This bar carries a vibratory feeder's tray on its springs and takes the magnet's pull. From one datum, x runs rearward and z up; u runs rearward 20° below level, and v upward, square to u. Sizes are in mm.

The tray's mount, 115 × 70, rests at z = 150, with M5 threads at x = -1 and 94, 18 either side of centre. Leaf springs are clamped at u = -26.5 by three M8 bolts, 20 apart, at v = 104.5; the clamp is 63.5 × 16. A rubber bush for a 19 bore lies across at u = 17, v = 146, between lever arms 28 apart. The armature's M10 × 22 stud enters at v = 126, its 24 shoulder at u = 36. A housing begins at u = 54.5.

The springs push 305 N each way at 60 Hz, and 490 N at worst, acting at v = 73.5. Keep it light; 600 a year.

Four interfaces at two angles, low weight and 600 a year point to a sand casting, in A356 aluminium. It is cast on its side and parted along its middle plane, with 1° of draft. Only the mating faces and holes are machined.

The platform is 115 × 70 mm and 5 mm thick at its sides. A post, 8.5 mm thick at the sides, drops from it to a block 18.5 mm deep, which gives the M8 threads their length. A lug 25 mm wide fits between the arms and holds both the bush and the armature's thread.

The spring force bends the corner between post and platform. In a plain 5 mm platform, 305 N × 74 mm over 70 × 5² / 6 mm³ gives about 77 MPa, too much for endless cycles in cast aluminium. A haunch 8 mm deep therefore runs from the post toward the lug and fades out at the sides. I estimate 30 MPa with it, to be tested.

CAD program (FreeCAD, mm):

```python
"""Tie bar."""

import FreeCAD as App
import Part
from FreeCAD import Vector
from math import cos, radians, sin, tan

LEAN = 20
U = Vector(cos(radians(LEAN)), 0, -sin(radians(LEAN)))
V = Vector(sin(radians(LEAN)), 0, cos(radians(LEAN)))
Y = Vector(0, 1, 0)
AXIS_V = 126  # axis of the armature and its stud
FOOT_THREAD, FOOT_PITCH = 6.35, 1.27  # 1/4-20 UNC, only listed in the thread tables: this bar has none
DRAFT, EDGE_R, ROOT_R = 1, 3, 3
TIE_STOCK = 2
LUG_W = 25
LUG_R = 13.5
LUG_EDGE_R = 2.5
SEAT_U = -26.5
CLAMP_VS = (42.5, 104.5)
CLAMP_H = 16
SPRING_BOLT_YS = (-20, 0, 20)
PIVOT_U, PIVOT_VS = 17, (76, 146)
RUBBER_D = 19
LEAD_IN = 1
SLEEVE_L = 28
TIE_W, TIE_XS, TIE_Z, TIE_T, TIE_CORNER_R = 70, (-11, 104), 150, 5, 3
POST_US, BLOCK_U, BLOCK_V, BLOCK_Z = (-23.5, -15), -8, 113, 94.5
HAUNCH = ((0, 8, 12), (18, 7, 11), (34, 0, 3))  # y, depth under the platform, radius to the post
HAUNCH_X, HAUNCH_V = 64, 120  # where it runs out in platform and post
BOSS_U, BOSS_D = 36, 24
TRAY_BOLT_XS = (-1, 94)
TRAY_BOLT_Y = 18
LAND_L, LAND_T = 16.5, 5.5  # pads that are milled under both ends for the bolt heads
LAND_Z = TIE_Z - LAND_T
STUD_D = 10
STUD_PITCH = 1.5
M4, M5, M6, M8 = 4, 5, 6, 8
PITCH = {M4: 0.7, M5: 0.8, M6: 1, FOOT_THREAD: FOOT_PITCH, M8: 1.25, STUD_D: STUD_PITCH}
TAP_DRILL = {M4: 3.3, M5: 4.2, M6: 5, FOOT_THREAD: 5.1, M8: 6.8, STUD_D: 8.5}
TAP_MOUTH, TAP_ROOM, DRILL_POINT = 0.3, 3, 140  # chamfer, pitches drilled past a blind thread, degrees
CLEARANCE = {M4: 4.5, M5: 5.5, M6: 6.6, M8: 8.5}


def at(u, v, y=0):
    """A point given along the stroke, up the springs and across the machine."""
    return U * u + V * v + Y * y


def side(u, v):
    """The same point in a side view."""
    return at(u, v).x, at(u, v).z


def level(u, z):
    """Where the leaning face u passes the height z, in a side view."""
    return (u - z * U.z) / U.x, z


def rearward(u, v=AXIS_V, y=0):
    return App.Placement(at(u, v, y), App.Rotation(Vector(0, 0, 1), U))


def forward(u, v=AXIS_V, y=0):
    return App.Placement(at(u, v, y), App.Rotation(Vector(0, 0, 1), -U))


def rounded(y, grow, *corners):
    """An outline at y through corners (x, z) or (x, z, radius), counterclockwise in x and z, offset outward by grow."""
    points = [Vector(c[0], y, c[1]) for c in corners]
    path = []
    for i, corner in enumerate(points):
        d1 = (corner - points[i - 1]).normalize()
        d2 = (points[(i + 1) % len(points)] - corner).normalize()
        n1, n2 = Y.cross(d1), Y.cross(d2)
        tip = corner + (n1 + n2) * (grow / (1 + n1.dot(n2)))
        if len(corners[i]) == 3:
            radius = corners[i][2] + (grow if n1.dot(d2) < 0 else -grow)
            half = d1.getAngle(d2) / 2
            middle = tip + (d2 - d1).normalize() * (radius * (1 / cos(half) - 1))
            path.append((tip - d1 * (radius * tan(half)), middle, tip + d2 * (radius * tan(half))))
        else:
            path.append((tip,))
    edges = []
    for here, there in zip(path, path[1:] + path[:1]):
        if len(here) == 3:
            edges.append(Part.Arc(*here).toShape())
        edges.append(Part.LineSegment(here[-1], there[0]).toShape())
    return Part.Wire(edges)


def turned(*corners):
    """A half section (radius, z), revolved about z."""
    points = [Vector(r, 0, z) for r, z in corners]
    return Part.Face(Part.makePolygon(points + points[:1])).revolve(Vector(0, 0, 0), Vector(0, 0, 1), 360)


def tapped_hole(d, depth):
    """The room of a tapped hole, along z from its countersunk mouth to the drill's point."""
    core, drilled = TAP_DRILL[d] / 2, depth + TAP_ROOM * PITCH[d]
    point = drilled + core / tan(radians(DRILL_POINT / 2))
    return turned((0, 0), (d / 2 + TAP_MOUTH, 0), (d / 2, TAP_MOUTH), (d / 2, depth), (core, depth), (core, drilled), (0, point))


def torsion_bore(v):
    """The room of the rubber bush, with a lead-in on the side that it is pressed in from."""
    bore, mouth = RUBBER_D / 2, LEAD_IN - LUG_W / 2
    hole = turned((0, mouth - 2 * LEAD_IN), (bore + 2 * LEAD_IN, mouth - 2 * LEAD_IN), (bore, mouth), (bore, SLEEVE_L / 2), (0, SLEEVE_L / 2))
    return hole.transformed(App.Placement(at(PIVOT_U, v), App.Rotation(Vector(0, 0, 1), Y)).toMatrix())


def tie_bar_casting():
    """The tie bar as it is cast, drawn to both sides from the parting in its middle.

    Two things differ from the casting, and the cuts below take both off: the lug runs on above the platform, and the boss's end has no draft.
    """
    under, top, seat = TIE_Z - TIE_T, TIE_Z + TIE_STOCK, SEAT_U - TIE_STOCK
    front_end, rear_end = (
        [(x, top), (x, under - TIE_STOCK), (x + way * (LAND_L - 2 * TIE_STOCK), under - TIE_STOCK), (x + way * (LAND_L - 1), under)] for x, way in zip(TIE_XS, (1, -1)))
    # Platform, post and spring block
    profile = [
        *front_end, (*level(POST_US[0], under), ROOT_R + 1), (*side(POST_US[0], BLOCK_V + 5), ROOT_R + 1), side(seat, BLOCK_V), level(seat, BLOCK_Z),
        (*level(BLOCK_U, BLOCK_Z), EDGE_R), (*side(BLOCK_U, BLOCK_V - 1), 2), (*side(POST_US[1], BLOCK_V + 1), ROOT_R + 1), (*level(POST_US[1], under), ROOT_R + 1),
        *rear_end[::-1]]
    bar = Part.makeLoft([rounded(0, TIE_W / 2 * tan(radians(DRAFT)), *profile), rounded(TIE_W / 2, 0, *profile)], True, True)
    bar = bar.makeFillet(TIE_CORNER_R, [
        e for e in bar.Edges
        if abs(e.CenterOfMass.y - TIE_W / 2) < 0.01 and min(abs(e.CenterOfMass.x - x) for x in TIE_XS) < 0.01])
    # A haunch carries the springs' moment from the post to the lug, and fades out toward the sides
    back = [(HAUNCH_X, under), (HAUNCH_X, under + 1), level(POST_US[1] - 1, under + 1), side(POST_US[1] - 1, HAUNCH_V), side(POST_US[1], HAUNCH_V)]
    haunch = Part.makeLoft([rounded(y, 0, *back, (*level(POST_US[1], under - depth), radius)) for y, depth, radius in HAUNCH], True, True)
    bar = bar.fuse(haunch).removeSplitter()
    # Lug for the rubber bush, ending in the armature's boss
    r = LUG_W / 2
    bottom, flank = at(0, AXIS_V - r), at(0, AXIS_V, r)
    section = Part.Wire([
        Part.Arc(bottom, at(0, AXIS_V - r * cos(radians(45)), r * sin(radians(45))), flank).toShape(),
        *Part.makePolygon([flank, at(0, AXIS_V + 2 * LUG_W, r), at(0, AXIS_V + 2 * LUG_W), bottom]).Edges])
    front, rear, slope = PIVOT_U - LUG_R, PIVOT_U + LUG_R, LUG_W * tan(radians(DRAFT))
    ends = [(front - slope, r - LUG_W), (rear + slope, r - LUG_W), (rear - slope, r + LUG_W), (front + slope, r + LUG_W)]
    drafted = Part.Face(Part.makePolygon([at(u, AXIS_V - LUG_W, y) for u, y in ends + ends[:1]])).extrude(V * (4 * LUG_W))
    lug = Part.Face(section).extrude(U * (2 * PIVOT_U)).common(drafted)
    lug = lug.makeFillet(LUG_EDGE_R, [
        e for e in lug.Edges
        if e.CenterOfMass.y > 1 and abs(e.CenterOfMass.dot(U) - PIVOT_U) > 1 and e.CenterOfMass.z < under])
    bar = bar.fuse(lug).removeSplitter()
    # The root of the lug, under the platform and the haunch
    bar = bar.makeFillet(LUG_EDGE_R, [
        e for e in bar.Edges
        if 1 < e.CenterOfMass.y < r + 1 and under - 5 < e.CenterOfMass.z < TIE_Z and e.CenterOfMass.dot(U) > 0])
    boss = Part.makeCylinder(BOSS_D / 2, BOSS_U + TIE_STOCK - PIVOT_U, at(PIVOT_U, AXIS_V), U)
    return bar.fuse(bar.mirror(Vector(0, 0, 0), Y)).removeSplitter().fuse(boss).removeSplitter()


bar = tie_bar_casting()
# Platform, with lands and holes for the tray's bolts
bar = bar.cut(Part.makeBox(200, 2 * TIE_W, 50, Vector(-50, -TIE_W, TIE_Z)))
for x in TIE_XS:
    bar = bar.cut(Part.makeBox(2 * LAND_L, 2 * TIE_W, 2 * TIE_STOCK, Vector(x - LAND_L, -TIE_W, LAND_Z - 2 * TIE_STOCK)))
for x in TRAY_BOLT_XS:
    for y in (-TRAY_BOLT_Y, TRAY_BOLT_Y):
        bar = bar.cut(Part.makeCylinder(CLEARANCE[M5] / 2, LAND_T, Vector(x, y, LAND_Z)))
# Spring seat
milled = Part.makeBox(2.5 * CLAMP_H, 2 * TIE_W, 2 * TIE_STOCK, Vector(-1.25 * CLAMP_H, -TIE_W, 0))
bar = bar.cut(milled.transformed(forward(SEAT_U, CLAMP_VS[1]).toMatrix()))
for y in SPRING_BOLT_YS:
    bar = bar.cut(tapped_hole(M8, BLOCK_U - SEAT_U + 1).transformed(rearward(SEAT_U, CLAMP_VS[1], y).toMatrix()))
# Shoulder and thread for the armature
bar = bar.cut(Part.makeCylinder(BOSS_D, 2 * TIE_STOCK, at(BOSS_U, AXIS_V), U))
bar = bar.cut(tapped_hole(STUD_D, BOSS_U - PIVOT_U + LUG_R + 1).transformed(forward(BOSS_U).toMatrix()))
bar = bar.cut(torsion_bore(PIVOT_VS[1]))

result = bar.removeSplitter()
Part.show(result)
```
